Each jaw of a remote-handling tong hangs on two parallel links, so that its pad stays upright as it opens. This is the inner link, which only guides; the outer one is driven.

Take the link's pin in the tong body as datum. The outer link's pin is 14 mm further out and 10 mm higher, and that link has 62 mm between its pins and is 11 mm wide. The arm by which it is driven reaches inward above this link's pin, in the same plane; when the tong is wide open, the arm's edge comes within 6.0 mm of the pin's centre. The jaw's pins have the same offset. All pins are 4 mm hardened dowels, fixed in body and jaw. The slots that take the link are 8.5 mm wide in both. From plumb, the link swings 10° inward when the tong is shut and 31° outward when it is wide open. A hard grip loads it with about 470 N along its length. There is no lubrication, and 160 are needed a year.

For the pad to stay upright the two links must be equal, so this one also has 62 mm between its pins.

Its width comes from the two ends of the swing. When the tong is shut, the two links' centre lines are only 12 mm apart, so ends of 5.5 mm radius leave 1 mm between the links. When it is wide open, the outer link's arm is closer still: 6.0 - 5.5 = 0.5 mm from the upper eye, so the ends can't be made any larger to speak of. The section beside a hole is then (11 - 4) x 8 = 56 mm², and 470 N gives 8 MPa. Pressure on the pin is 470 / (4 x 8) = 15 MPa, modest for 7075-T6 running dry on a hardened dowel.

The link is cut by laser from 8 mm plate and keeps its rolled faces; the 8.5 mm slots have room for the plate's tolerance, so nothing has to be faced. Only the two holes are finished, reamed in a jig to 4.03 mm so that the link turns freely on its dowels.

The part in build123d (millimetres):

```python
"""Inner link."""

from collections import namedtuple
from functools import cache
from math import acos, asin, atan2, cos, degrees, hypot, radians, sin, tan
from build123d import *

RUN = 0.03  # a link's eye is so much over its dowel's nominal size
LINK_L, LINK_T, LINK_R = 62, 8, 5.5
Z = Vector(0, 0, 1)


def polar(r, angle, z=0):
    return Vector(r * cos(radians(angle)), r * sin(radians(angle)), z)


def flat_face(path):
    """The face inside a closed run of points and (start, middle, end) arcs, looking up."""
    edges = []
    for here, after in zip(path, path[1:] + path[:1]):
        if len(here) == 3:
            edges.append(Edge.make_three_point_arc(*here))
        if (after[0] - here[-1]).length > 1e-5:
            edges.append(Edge.make_line(here[-1], after[0]))
    face = Face(Wire(edges))
    return face if face.normal_at().Z > 0 else -face


def outline(*corners):
    """A polygon. A third number rounds its corner, or chamfers it if it is negative."""
    points, path = [Vector(c[0], c[1]) for c in corners], []
    for i, (corner, p) in enumerate(zip(corners, points)):
        size = corner[2] if len(corner) > 2 else 0
        a, b = (points[i - 1] - p).normalized(), (points[(i + 1) % len(points)] - p).normalized()
        lean = acos(max(-1, min(1, a.dot(b)))) / 2
        if size > 0:
            path.append((p + a * size / tan(lean), p + (a + b).normalized() * (size / sin(lean) - size), p + b * size / tan(lean)))
        else:
            path += [(p - a * size,), (p - b * size,)] if size else [(p,)]
    return flat_face(path)


def heading(a, b):
    """Direction of the tangent from one circle (u, v, r) to the next; r is negative where the line goes round clockwise."""
    return degrees(atan2(b[1] - a[1], b[0] - a[0]) - asin((b[2] - a[2]) / hypot(b[0] - a[0], b[1] - a[1])))


def belt(*circles):
    """The outline that runs counter-clockwise round circles (u, v, r); a negative r is a hollow."""
    path = []
    for i, c in enumerate(circles):
        start, end = heading(circles[i - 1], c), heading(c, circles[(i + 1) % len(circles)])
        wrap = (end - start) % 360 if c[2] > 0 else -((start - end) % 360)
        path.append(tuple(Vector(c[0], c[1]) + polar(c[2], start - 90 + wrap * k) for k in ((0, 0.5, 1) if c[2] else (0,))))
    return flat_face(path)


def half(*corners):
    """A half section (r, z), to be turned about z."""
    return Plane.XZ * outline(*corners)


Bore = namedtuple("Bore", "kind at along d depth blind pitch sink", defaults=(False, 0, 0))


def reamed(at, along, d, depth, blind=False):
    return Bore("ream", Vector(at), Vector(along), d, depth, blind)


def core(hole):
    """Diameter and full depth of the drill that goes first."""
    if hole.kind == "tap":
        return round(hole.d - hole.pitch + 0.01, 1), hole.depth + 3 * hole.pitch * hole.blind
    if hole.kind == "ream":
        return round(hole.d - (0.2 if hole.d < 13 else 0.5), 1), hole.depth + 0.6 * hole.blind
    return hole.d, hole.depth


def drill(holes):
    """Cuts holes in the piece that is being built. Threads are plain, at their major diameter."""
    for h in holes:
        r, (pilot, deep) = h.d / 2, core(h)
        mouth = [(h.sink / 2, 0), (r, h.sink / 2 - r)] if h.sink else [(r, 0)]
        foot = [(pilot / 2, h.depth), (pilot / 2, deep)] if deep > h.depth else []
        section = half((0, 0), *mouth, (r, h.depth), *foot, (0, deep + 0.3 * pilot * h.blind))
        revolve(Plane(h.at, z_dir=h.along) * section, Axis(h.at, h.along), mode=Mode.SUBTRACT)


INNER_LINK_HOLES = [reamed((0, v, LINK_T), -Z, 4 + RUN, LINK_T) for v in (0, -LINK_L)]


@cache
def make_inner_link():
    with BuildPart() as link:
        extrude(belt((0, 0, LINK_R), (0, -LINK_L, LINK_R)), LINK_T)
        drill(INNER_LINK_HOLES)
    return link.part


result = make_inner_link()
```
